In a compact linear module, this part clamps a steel ball nut against a shoulder inside the aluminium carriage, so that thrust passes both ways: 800 N in work, and 1.4 kN if the carriage jams at the motor's full torque (1.27 Nm x 2π x 0.9 / 5 mm lead). Measured inward from the carriage's end face, the bore has an M24 x 1 thread 11.5 mm deep, then is 23 mm wide up to the nut's flat face, 21 mm across, at 13.5 mm; a 12 mm screw runs through the middle, and nothing may stand beyond the end face, which meets a buffer. The nut finds its own centre before it is clamped with the screw in place, and must stay clamped from 20 to 55 °C, although the aluminium's greater growth takes off an estimated 145 N per degree; 1,500 are needed a year.

Warming decides how hard this ring must clamp. From 20 to 55 °C it loses 145 x 35 = 5.1 kN, and 1.4 kN of thrust must still not part the joint, so it has to start above 6.5 kN. I tighten it to 35 Nm, which should leave at least 1.6 kN when warm; that is still to be tested.

Six end slots, 4 mm wide and 2.5 mm deep, take a pronged key. The key must be open to pass over the screw, so five prongs engage, each with 35,000 / (5 x 9.5) = 740 N. Opposite slots line up, so three straight cuts mill all six.

I turn the ring from free-cutting steel, since an aluminium thread could gall in the aluminium carriage at this torque. A plain 21.8 mm nose passes the unthreaded end of the bore and presses on the nut's flat face. The 15 mm bore clears the screw by 1.5 mm all round, and the 13.5 mm length ends flush with the carriage.

The model, in FreeCAD:

```python
"""Nut ring."""

import FreeCAD as App
import Part
from FreeCAD import Vector

CARRIAGE_L = 120
GROUP = 32.5
TUBE_BORE = 15
NUT_RING_M = 24
RING_NOSE = 2
RING_SLOTS, RING_SLOT_W, RING_SLOT_DEPTH = 6, 4, 2.5  # a pronged key tightens the ring by them
NUT_D = 22
NUT_L = 28
NUT_RING_L = CARRIAGE_L / 2 - GROUP - NUT_L / 2
NUT_RING = (NUT_RING_M, NUT_RING_L, NUT_D - 0.2, TUBE_BORE)


def turned(*outline):
    """A body of revolution about z from (radius, z) corners."""
    points = [Vector(r, 0, z) for r, z in outline]
    profile = Part.Face(Part.makePolygon(points + points[:1]))
    return profile.revolve(Vector(0, 0, 0), Vector(0, 0, 1), 360)


def ring_outline(m, length, nose):
    """Outside of a threaded ring, from its plain nose at z = 0 to its spanner face."""
    r = m / 2
    return [(nose / 2 - 0.3, 0), (nose / 2, 0.3), (nose / 2, RING_NOSE), (r, RING_NOSE + r - nose / 2), (r, length - 0.6), (r - 0.6, length)]


def threaded_ring(m, length, nose, bore):
    return turned((bore / 2, 0), *ring_outline(m, length, nose), (bore / 2, length))


def slotted_ring(m, length, nose, bore):
    ring = threaded_ring(m, length, nose, bore)
    slot = Part.makeBox(m, RING_SLOT_W, RING_SLOT_DEPTH, Vector(0, -RING_SLOT_W / 2, length - RING_SLOT_DEPTH))
    for i in range(RING_SLOTS):
        ring = ring.cut(slot.rotated(Vector(0, 0, 0), Vector(0, 0, 1), i * 360 / RING_SLOTS))
    return ring.removeSplitter()


result = slotted_ring(*NUT_RING)
Part.show(result)
```
